- Takes about 1.3 kW of heat from a spindle motor's stator into water, and holds the stator in its housing.
- Datum: shoulder at the front of the housing bore, z rearward.
- Housing: 134 mm bore, free to z 150. Water enters through its wall at z 126 and leaves at z 46. Leak holes to the outside at z 18 and z 140.
- Fixing from the front: four M3 screws on a 126.8 mm circle, first at 10°.
- Stator core: 120.08 mm across, 125 mm long, steel, rear end at z 126. A 4 mm pin at 55°, z 6, must key it.
- Water: 5 L/min, 25 °C, 4 bar at most, with inhibitor. None may reach the winding.
- Torque: 14.7 N m.
- Quantity: 300 a year.

Heat has to cross this wall, so it is aluminium, turned from tube and anodised against the water. The channel is a helix of five turns, 9 mm wide with a 16 mm lead. Inside the housing bore it is 4 mm deep. 5 L/min through 36 mm² runs at 2.3 m/s. Ring grooves at both ports feed and collect it, and 3 mm of wall stays under the channel.

Each end has two O-ring grooves 10 mm apart, straddling the leak hole, so a failing ring drips outside. The front edge slopes to lead the sleeve into the bore.

The core is shrunk into the 120 mm bore against a 1.5 mm shoulder. Aluminium outgrows steel by 0.08 mm over 120 mm after 60 K, which frees the core at about 80 °C. The 4 mm pin hole therefore carries the torque in the worst case.

The model, in CadQuery:

```python
"""Cooling sleeve, drawn with z 0 at the housing's shoulder.

Names in _AT, and WEEPS, count from the housing's front face, 24 mm ahead of that shoulder.
"""

from math import cos, radians, sin
import cadquery as cq

INLET_AT = 150
SHIELD_AT = 174
STATOR_D = 120
CORE_L = 125
CORE_AT = 25
KEY_TURN, KEY_AT, PIN_D = 55, 30, 4  # a pin keys the core: the shrink fit lets go if the sleeve reaches 80 C
JACKET_D, JACKET_AT, JACKET_R = 134, 24, 63.4
JACKET_L = SHIELD_AT - JACKET_AT - 0.5
CHANNEL_D, CHANNEL_W, CHANNEL_LEAD, COLLECTOR_AT, OUTLET_AT = 126, 9, 16, 52, 70
WEEPS, SEAL_PITCH = (42, 164), 10  # two O-rings at each end of the jacket, with a way outdoors between them


def polar(r, angle, z=0):
    return r * cos(radians(angle)), r * sin(radians(angle)), z


def groove(d, floor, z, width):
    return [(d, z), (floor, z), (floor, z + width), (d, z + width)]


tap, pitch, tap_depth = 3, 0.5, 8
JACKET_SEALS = [weep + side * SEAL_PITCH / 2 for weep in WEEPS for side in (-1, 1)]
CORE_STOP = CORE_AT + CORE_L - JACKET_AT

d, first, last = JACKET_D - 0.18, OUTLET_AT - JACKET_AT, INLET_AT - JACKET_AT  # the core takes 0.07 of the play, anodising 0.05
seals = [groove(d, JACKET_D - 5, at - JACKET_AT - 2, 4) for at in JACKET_SEALS]
outlet = groove(d, CHANNEL_D - 0.4, COLLECTOR_AT - JACKET_AT, OUTLET_AT + 5 - COLLECTOR_AT)
inlet = groove(d, CHANNEL_D - 0.4, last - 5, 10)

# (diameter, z) corners, up the outside and back down the bore
outside = [(d - 1.4, 0), (d, 2), *seals[0], *seals[1], *outlet, *inlet, *seals[2], *seals[3], (d, JACKET_L)]
inside = [(STATOR_D - 3, JACKET_L), (STATOR_D - 3, CORE_STOP), (STATOR_D, CORE_STOP), (STATOR_D, 0)]
sleeve = (
    cq.Workplane("XZ")
    .polyline([(diameter / 2, z) for diameter, z in outside + inside])
    .close()
    .revolve(360, (0, 0, 0), (0, 1, 0))
)
sleeve = sleeve.faces(">Z").edges().chamfer(0.5)
sleeve = sleeve.faces("<Z").edges(cq.selectors.RadiusNthSelector(0)).chamfer(0.5)

# Helical channel, one turn at a time
path = cq.Workplane(obj=cq.Wire.makeHelix(CHANNEL_LEAD, CHANNEL_LEAD, JACKET_D / 2))
one_turn = (
    cq.Workplane("XZ")
    .center(JACKET_D / 2, 0)
    .rect(JACKET_D - CHANNEL_D, CHANNEL_W)
    .sweep(path, isFrenet=True)
)
for z in range(first, last, CHANNEL_LEAD):
    sleeve = sleeve.cut(one_turn.translate((0, 0, z)))

# Tapped holes in the front face
for hole_d, depth in [(tap - pitch, tap_depth + 3 * pitch), (tap, tap_depth)]:
    holes = cq.Workplane("XY").polarArray(JACKET_R, 10, 360, 4).circle(hole_d / 2).extrude(depth)
    sleeve = sleeve.cut(holes)

# Radial hole for the key pin
pin_plane = cq.Plane(
    origin=polar(JACKET_D / 2, KEY_TURN, KEY_AT - JACKET_AT),
    xDir=(0, 0, 1),
    normal=polar(-1, KEY_TURN),
)
sleeve = sleeve.cut(cq.Workplane(pin_plane).circle(PIN_D / 2).extrude(8))

result = sleeve
```
